Rain must not enter the seam between a drone controller's plastic case and its metal lid. This part seals it.

- Case rim: 101.3 × 41.3 mm outside and 97.4 × 37.4 inside, slightly uneven, as moulded.
- Lid: flat underside, 102 × 42 mm with corners of 4.5 mm radius.
- Gap: hard stops set it at 1.0 mm, whatever the seal does.
- Inside the rim lies a 96 × 36 mm circuit board, and the lid's 6 mm bosses stand 45 mm and 15 mm from the middle. The seal must touch neither.
- Only four M2.5 screws close the lid, and owners open it for repairs.
- 1,200 a year.

Four small screws cannot flatten a hard seal against a plastic rim, so I choose soft foam, cut from sheet in one closed ring without a joint. Its cells must be closed, as in EPDM sponge: open cells, squeezed by only a third, would soak up rain and let it through.

The sheet is 1.5 mm thick. In the fixed gap of 1.0 it is squeezed by a third, which leaves it room to follow an uneven moulding.

The ring is 101.6 × 41.6 mm outside and 97.2 × 37.2 inside, or 2.2 mm wide. Along the straight sides that covers the rim with 0.1 mm or more to spare at each edge. The outside stays 0.2 mm within the lid's edge, with corners that follow the lid's, and does not show from above. Seen from above, the inside keeps 0.6 mm from board and bosses, and just under 0.4 at the board's corners. There are no screw holes to leak, because the screws stand inside the ring.

The part in build123d (millimetres):

```python
"""Lid gasket."""

from build123d import *

ESC_L = 102
ESC_W = 42
ESC_WALL = 2
ESC_R = 3
ESC_FILLET = 1
LID_BEVEL = 4
GASKET_T = 1.5  # foam, squeezed by a third


def esc_plan(inset=0.0):
    with BuildSketch() as outline:
        RectangleRounded(ESC_L - 2 * inset, ESC_W - 2 * inset, max(ESC_R - inset, ESC_FILLET + 0.1))
    return outline.sketch


def lid_plan(inset=0.0):
    with BuildSketch() as outline:
        RectangleRounded(ESC_L - 2 * inset, ESC_W - 2 * inset, LID_BEVEL + 0.5 - inset)
    return outline.sketch


with BuildPart() as gasket:
    with BuildSketch():
        add(lid_plan(0.2))
        add(esc_plan(ESC_WALL + 0.4), mode=Mode.SUBTRACT)
    extrude(amount=GASKET_T)

result = gasket.part
```
